- Props a mast from the top of a cabinet, carries a touch screen and hides the leads that climb to the mast.
- Datum: centre of its foot; x away from the mast, z up. It leans 25 degrees towards the mast.
- Foot: a level aluminium plate, to which it is welded.
- The mast's back face is the plane y = -20, from x = -346 to -286. M6 nuts sit in its slots at (x, z) = (-301, 685) and (-331, 711). Nothing may stand more than 3 mm beyond the mast's far edge.
- The screen's bracket takes two M5 screws 60 mm apart, centred 357 mm up the brace, on the side away from the mast.
- Someone may push the screen with 100 N.
- Four leads, up to 5 mm thick, go in with their plugs already on.
- The folded upper mast comes to rest 44 mm from the mast's back face, on a push-in rubber pad 4 mm high.
- 300 a year, in full view of the customer.

A closed tube can't take leads with plugs on, and an open channel shows them. I use 60 × 40 × 2 mm box section in 6063 and mill an 8 mm slit along one wide wall, from 50 mm up to the open top. Four H-shaped cuts beside it leave tongues for cable ties.

The 40 mm depth plus the 4 mm pad gives the 44 mm at which the folded mast rests.

100 N on the screen's middle bends it with 20 N m, or about 3 MPa. The slit, at mid-width, hardly weakens that, but a push at the screen's edge twists it: to be tested.

Both ends are mitred at 25 degrees, and the top corner is trimmed 2 mm beyond the mast's edge. The M6 screws go through the rear wall. Two 12 mm holes in the front wall let them and the key in, and one then holds the rubber pad. The screen's screws take rivet nuts.

The part in build123d (millimetres):

```python
"""Brace, drawn upright: the origin is the middle of its lower end, and z runs along the brace, 25 degrees from the brief's z."""

import math
from build123d import *

CUT = Mode.SUBTRACT
CLEAR = {3: 3.4, 4: 4.5, 5: 5.5, 6: 6.6, 8: 9, 12: 12.3, 16: 16.3, 20: 20.3}
DECK_Z = 125
MAST_X, MAST_Y, MAST_W, MAST_D, SLOT_X = -170, -3, 60, 30, 15
MAST_FACE, MAST_EDGE = MAST_D / 2, MAST_W / 2
CAB_H = 487
CAB_Y = MAST_Y + MAST_FACE
BRACE_X, BRACE_W, BRACE_D, BRACE_WALL, BRACE_LEAN, BRACE_TOP = 146, 60, 40, 2, 25, 1345
BRACE_FOOT_T = 6
BRACE_Z = DECK_Z + CAB_H + BRACE_FOOT_T
BRACE_L = round((BRACE_TOP - BRACE_Z) / math.cos(math.radians(BRACE_LEAN)))
BRACE_BOLTS = [(SLOT_X, 1178), (-SLOT_X, 1204)]  # on the mast
SLIT_W = 8
SLIT_FROM = 50
TIE_AT = (-16, 226)
TIE_PITCH = 175
TIE_SIZE = (12, 26)
TIE_CUT = 4
ACCESS_D = 12
SCREEN_AT = 357
SCREEN_NUTS = [(0, -30), (0, 30)]
RIVET_NUT_D = 7
FACING = {"+Z": Rot(0, 0, 0), "-Z": Rot(180, 0, 0), "+Y": Rot(-90, 0, 0), "-Y": Rot(90, 0, 0), "+X": Rot(0, 90, 90), "-X": Rot(0, -90, -90)}
MAST = Pos(MAST_X, MAST_Y, DECK_Z)
BRACE = Pos(BRACE_X, CAB_Y + BRACE_D / 2, BRACE_Z) * Rot(0, -BRACE_LEAN, 0)


def both(size):
    return -size, size


def grid(u, v, at=(0, 0)):
    """The corners of a rectangular pattern."""
    return sorted({(at[0] + a * u / 2, at[1] + b * v / 2) for a in (-1, 1) for b in (-1, 1)})


def shifted(spots, at):
    return [(u + at[0], v + at[1]) for u, v in spots]


def point(axis, level, spot):
    return {"X": (level, *spot), "Y": (spot[0], level, spot[1]), "Z": (*spot, level)}[axis]


def seats(way, level, spots):
    return [Pos(*point(way[1], level, spot)) * FACING[way] for spot in spots]


def push(sketch, axis, span, mode=Mode.ADD):
    """Extrudes a sketch along an axis, from one level to the other."""
    low, high = sorted(span)
    plane = {"X": Plane.YZ.offset(low), "Y": Plane.XZ.offset(-high), "Z": Plane.XY.offset(low)}[axis]
    extrude(plane * sketch, amount=high - low, dir=plane.z_dir, mode=mode)


def block(x, y, z, mode=Mode.ADD):
    with Locations(tuple(sum(span) / 2 for span in (x, y, z))):
        Box(*(abs(b - a) for a, b in (x, y, z)), mode=mode)


def prism(axis, corners, span, radius=0, mode=Mode.ADD):
    with BuildSketch() as s:
        Polygon(*corners, align=None)
        if radius:
            fillet(s.vertices(), radius)
    push(s.sketch, axis, span, mode)


def bores(way, level, spots, d, depth):
    with Locations(*seats(way, level, spots)):
        Cylinder(d / 2, depth, align=(Align.CENTER, Align.CENTER, Align.MAX), mode=CUT)


def on_brace(spots):
    """Spots on the mast's face, as the brace sees them."""
    places = [(BRACE.inverse() * MAST * Pos(x, 0, z)).position for x, z in spots]
    return [(round(p.X, 2), round(p.Z, 2)) for p in places]


def brace_trim():
    """The corner that would stand beyond the mast."""
    top = BRACE_TOP - DECK_Z
    return on_brace([(-MAST_EDGE - 2, top + 10), (-MAST_EDGE - 40, top + 10), (-MAST_EDGE - 40, top - 70), (-MAST_EDGE - 2, top - 70)])


def brace_windows():
    """The cable slit, and four H cuts whose tongues take the cable ties."""
    across, along = TIE_SIZE
    with BuildSketch() as s:
        with Locations((0, (SLIT_FROM + BRACE_L + 20) / 2)):
            SlotOverall(BRACE_L + 20 - SLIT_FROM, SLIT_W, rotation=90)
        with Locations(*[(TIE_AT[0], TIE_AT[1] + k * TIE_PITCH) for k in range(4)]):
            Rectangle(across, TIE_CUT)
            with Locations(*grid(across, 0)):
                SlotOverall(along, TIE_CUT, rotation=90)
        with Locations(*on_brace(BRACE_BOLTS)):
            Circle(ACCESS_D / 2)
    return s.sketch


x, y, rise = BRACE_W / 2, BRACE_D / 2, BRACE_W / 2 * math.tan(math.radians(BRACE_LEAN))
with BuildPart() as p:
    prism("Y", [(-x, rise), (x, -rise), (x, BRACE_L - rise), (-x, BRACE_L + rise)], both(y))
    block(both(x - BRACE_WALL), both(y - BRACE_WALL), (-x, BRACE_L + x), CUT)
    prism("Y", brace_trim(), both(y), mode=CUT)
    push(brace_windows(), "Y", (y - BRACE_WALL, y), CUT)
    bores("-Y", -y, on_brace(BRACE_BOLTS), CLEAR[6], BRACE_WALL)
    bores("+X", x, shifted(SCREEN_NUTS, (0, SCREEN_AT)), RIVET_NUT_D, BRACE_WALL)

result = p.part
```
